- The lens fills the left eye of a toy drone's face and glows from a lamp behind it.
- Datum: x left of the centreline, y rearward from the rotors' middle, z from the ground; mm.
- Window, straight along y, smooth through (x, z): (3.1, 15.7) (3.5, 14.5) (5, 14.2) (7.2, 15.3) (8.7, 17) (8.8, 18.6) (7.7, 18.8) (5.3, 17.4).
- Face surface through (x, y): at z 14.8 (4.1, −29.8) (7.4, −27.1) (10.2, −23.8); at z 18 (4.4, −31.7) (7.8, −28.2) (10.3, −24.7); at z 21 (4.6, −33.3) (8.1, −29.2) (10.5, −25). The wall is 1.4 thick; a recess 0.5 deep surrounds the window.
- Lamp: 1.8 dome facing forward at x 5.3, z 17.1, tip at y −23.3.
- A fixed bar stands behind, front at y −23.4, above z 20.4 and inside x 5.3.
- A child's finger must not push the lens in, nor may it fall out.
- Yearly need: 100,000.

The lens goes in from behind, so it can't fall out forwards. It is moulded in milky PC, which evens out the small lamp.

Its plug follows the window with 0.1 mm of play and narrows toward the front by 0.6° a side, which serves both mould and fitting. The front follows the face 0.4 mm below its surface, so it stands 0.1 mm proud of the recess floor.

Behind the wall a round boss, 4 mm across and centred on the lamp, reaches above the window and stops the lens. It ends 0.05 mm short of the wall, which leaves room for glue. A tab 2 mm wide and 1.1 mm thick climbs from it to z 20.8, in front of the bar with 0.2 mm between them. If a finger's push breaks the glue, the lens therefore comes to rest on the bar.

A pocket 1.9 mm across and 1.7 mm deep faces the dome and lets the light well into the lens.

CAD program (FreeCAD, mm):

```python
"""Left eye lens."""

import math

import FreeCAD as App
import Part
from FreeCAD import Vector

SEAM = 18  # height of the joint between the shells
WALL = 1.0
DRAFT = 1.0
PLAN = [(0, -27), (9.6, -27), (12, -22), (14.1, -14.5), (15.4, -7.5), (17.4, 6.5), (13.7, 33.4), (0, 34.6)]  # half outline at the seam
HULL = {  # half outlines: five points of the face, then flank, shoulder, tail corner, tail
    5.4: [(0, -24.2), (2.4, -24), (4.3, -23.4), (4.2, -21), (4.4, -16.4), (6.8, -14.6), (10, 6.5), (8.7, 20.6), (0, 20.8)],
    8.5: [(0, -26.3), (3, -25.8), (5.3, -24.7), (6.7, -21.9), (7.9, -17), (10.1, -14.6), (12.3, 6.5), (10.7, 24.3), (0, 24.6)],
    11.6: [(0, -28.6), (3.6, -27.9), (6.5, -25.8), (9.4, -22.6), (11.6, -18.3), (12.3, -12.5), (14.5, 6.5), (12.1, 27.9), (0, 28.4)],
    14.8: [(0, -31), (4.1, -29.8), (7.4, -27.1), (10.2, -23.8), (12.1, -20.2), (14.2, -9), (16.3, 6.5), (13, 31.1), (0, 31.9)],
    SEAM: [(0, -33.4), (4.4, -31.7), (7.8, -28.2), (10.3, -24.7), (12, -21.8), *PLAN[4:]],
    21: [(0, -35.5), (4.6, -33.3), (8.1, -29.2), (10.5, -25), (12.2, -22), (15.9, -7.5), (18, 6.5), (14.1, 35), (0, 36.4)],
    24: [(0, -37.4), (4.8, -35), (8.4, -30.2), (10.7, -25.3), (12.4, -22.2), (16.3, -7.5), (18.5, 6.5), (14.5, 36), (0, 37.5)],
}
FACE_POINTS, FACE_WALL = 5, 1.4
EYE = [(3.1, 15.7), (3.5, 14.5), (5, 14.2), (7.2, 15.3), (8.7, 17), (8.8, 18.6), (7.7, 18.8), (5.3, 17.4)]  # x, z
SOCKET_DEPTH = 0.5
LENS_BACK, LENS_LAMP, LENS_BOSS_D, LENS_TAB_TOP = -23.6, (5.3, 17.1), 4, 20.8
LENS_PLAY = 0.1
LENS_POCKET_D, LENS_POCKET_DEPTH = 1.9, 1.7  # lets the light into the lens


def tan(degrees):
    return math.tan(math.radians(degrees))


def curve(points, closed=False):
    """A spline whose points are evenly numbered, so that the sections of a loft match."""
    spline = Part.BSplineCurve()
    spline.interpolate(Points=points, PeriodicFlag=closed, Parameters=[float(i) for i in range(len(points) + closed)])
    return spline.toShape()


def lines(points):
    return [Part.makeLine(a, b) for a, b in zip(points, points[1:])]


def whole(half):
    """A half outline from nose to tail, completed by its mirror image."""
    return half + [(-x, y) for x, y in half[-2:0:-1]]


def inset(points, by, rates=None):
    """An anticlockwise outline moved inward; rates, each point's shift a millimetre of height, keep a leaning wall at its thickness."""
    moved = []
    for i, p in enumerate(points):
        sides = ((i - 1, i), (i, (i + 1) % len(points)))
        normals = [(Vector(*points[b]) - Vector(*points[a])).normalize().cross(Vector(0, 0, 1)) for a, b in sides]
        depth = by[i] if isinstance(by, list) else by
        shift = Vector()
        for n in normals:
            shift += n * (depth * math.hypot(1, n.dot(rates[i]) if rates else 0))
        q = Vector(*p) - shift * (1 / (1 + normals[0].dot(normals[1])))
        moved.append((q.x, q.y))
    return moved


def hull(wall=0.0, face_wall=0.0):
    """The hull in one loft, or with walls the room inside them."""
    levels, sections = list(HULL), []
    for k, z in enumerate(levels):
        below, above = levels[max(k - 1, 0)], levels[min(k + 1, len(levels) - 1)]
        rates = [(Vector(*b) - Vector(*a)) * (1 / (above - below)) for a, b in zip(whole(HULL[below]), whole(HULL[above]))]
        depths = [face_wall if min(i, len(rates) - i) < FACE_POINTS - 1 else wall for i in range(len(rates))]
        points = [Vector(x, y, z) for x, y in inset(whole(HULL[z]), depths, rates)]
        face = points[1 - FACE_POINTS:] + points[:FACE_POINTS]
        sections.append(Part.Wire([curve(face), *lines(points[FACE_POINTS - 1:2 - FACE_POINTS])]))
    return Part.makeLoft(sections, True, False, False, 8)


def forward(outline, y0, y1, grow=0.0, draft=0.0):
    """A rounded outline (x, z) drawn along y; it is narrower by its draft toward y1."""
    ends = []
    for y in (y0, y1):
        points = inset(outline, abs(y - y0) * tan(draft) - grow)
        ends.append(Part.Wire([curve([Vector(x, y, z) for x, z in points], closed=True)]))
    return Part.makeLoft(ends, True, True)


def make_left_eye_lens():
    x, z = LENS_LAMP
    lamp, front = Vector(x, LENS_BACK, z), Vector(0, -1, 0)
    boss = Part.makeCone(LENS_BOSS_D / 2, LENS_BOSS_D / 2 - 8 * tan(DRAFT), 8, lamp, front)
    tab = Part.makeBox(2, 1.1, LENS_TAB_TOP - z, Vector(x - 0.6 - 1, LENS_BACK - 1.1, z))
    flange = boss.fuse(tab).removeSplitter().common(hull(WALL + 0.05, FACE_WALL + 0.05))

    lens = forward(EYE, LENS_BACK, -33, -LENS_PLAY, 0.6)
    lens = lens.common(hull(SOCKET_DEPTH - 0.1, SOCKET_DEPTH - 0.1))
    lens = lens.fuse(flange).removeSplitter()
    return lens.cut(Part.makeCylinder(LENS_POCKET_D / 2, LENS_POCKET_DEPTH, lamp, front))


result = make_left_eye_lens()
Part.show(result)
```
